On top of a rail vehicle a small lever swings to push track switches. This block carries the lever's upright shaft between two plates. Heights start at the top face of the gear on that shaft.

- The plates' inner faces lie 32 mm from the shaft's axis on one side and 23 mm on the other. Both can be drilled.
- Two flanged bearings, 8 x 16 x 5 mm, with flanges 18 mm across and 1.1 mm thick. The lower one spans 0.6 to 5.6 mm with its flange down; the upper one 14.1 to 19.1 mm with its flange up.
- Only the upper flange may seat, so that clamping the shaft doesn't load the balls.
- The lever is 14 mm wide and lies from 24.1 to 30.1 mm. It must stop at 45° each way from its middle position, which is square to the line between the plates.
- Torque up to 2.7 N m; side force at the lever's end 39 N.
- Quantity: five a year.

The block bridges the plates, so it is 55 mm long, faced square at both ends. Two M4 threads in each end, 18 mm apart, hold it. It is milled from 6061 and is 28 mm wide, which leaves 6 mm beside the bearings.

Its height follows from the flanges. The upper one seats at 18 mm, and the lower one's inner face is at 1.7 mm. A block 16 mm high reaches down to 2 mm, so the lower flange stands 0.3 mm free. One bore of 15.99 mm, reamed right through, takes both bearings with a light press and keeps them in line.

The lever stops against two 6 mm steel pins pressed into the block. They stand 15 mm from the axis, almost exactly toward the two plates, where the lever's flank meets them at 45°. The flank touches a pin 11.2 mm along the lever, so full torque presses it with 2.7 / 0.0112 = 240 N. The pins' holes are reamed in the same set-up as the bore, with 4 mm of metal between.

The part in FreeCAD (millimetres):

```python
"""Lever block. Spans between the two plates, along Y.

The origin lies on the shaft's axis, in the block's underside: 2 mm above the gear's top face. In its middle position the lever points to -X.
LEVER_X and BLOCK_H are the block's place on the vehicle, and cancel out.
"""

import FreeCAD as App
import Part
from FreeCAD import Vector
from math import acos, cos, radians, sin

PLATE_T, PLATE_Y = 6, -38
PLATE_BACK = PLATE_Y + PLATE_T
CHEEK_Y = 23
LEVER_X = -54
LEVER_WIDE = 14
LEVER_SWING = 45
LEVER_SHAFT_D = 8
LEVER_BEARING = (LEVER_SHAFT_D, 16, 5, 18, 1.1)  # F688-2RS
LEVER_SEAT = LEVER_BEARING[1] - 0.01  # M7
BLOCK_H, BLOCK_HIGH, BLOCK_WIDE, BLOCK_THREAD = 350, 16, 28, 9
BLOCK_SCREWS = [(LEVER_X + step, BLOCK_H + BLOCK_HIGH / 2) for step in (-9, 9)]
LEVER_PIN_D = 6
LEVER_PIN_R = 15
_pin_angle = radians(LEVER_SWING + 90) - acos((LEVER_WIDE + LEVER_PIN_D) / 2 / LEVER_PIN_R)
LEVER_PINS = [(-LEVER_PIN_R * cos(_pin_angle), side * LEVER_PIN_R * sin(_pin_angle)) for side in (1, -1)]
PITCH = {2.5: 0.45, 3: 0.5, 4: 0.7, 5: 0.8, 6: 1, 8: 1.25}
PRESS = 0.02
LEAD_IN = 0.4
UP = Vector(0, 0, 1)
BACK = Vector(0, 1, 0)
FRONT = Vector(0, -1, 0)


def hole(shape, d, deep, *places):
    """Each place is a point on the surface and the way the surface faces."""
    return shape.cut([Part.makeCylinder(d / 2, deep, point, way * -1) for point, way in places])


def tapped(shape, d, deep, *places):
    """A blind thread, drilled three pitches deeper."""
    shape = hole(shape, d, deep, *places)
    return hole(shape, d - PITCH[d], deep + 3 * PITCH[d], *places)


part = Part.makeBox(BLOCK_WIDE, CHEEK_Y - PLATE_BACK, BLOCK_HIGH, Vector(-BLOCK_WIDE / 2, PLATE_BACK, 0))
part = hole(part, LEVER_SEAT, BLOCK_HIGH, (Vector(0, 0, BLOCK_HIGH), UP))
part = part.makeChamfer(LEAD_IN, [e for e in part.Edges if isinstance(e.Curve, Part.Circle)])
part = hole(part, LEVER_PIN_D - PRESS, BLOCK_HIGH, *[(Vector(x, y, BLOCK_HIGH), UP) for x, y in LEVER_PINS])
part = tapped(part, 4, BLOCK_THREAD, *[(Vector(x - LEVER_X, y, h - BLOCK_H), way) for x, h in BLOCK_SCREWS for y, way in ((PLATE_BACK, FRONT), (CHEEK_Y, BACK))])

result = part
Part.show(result)
```
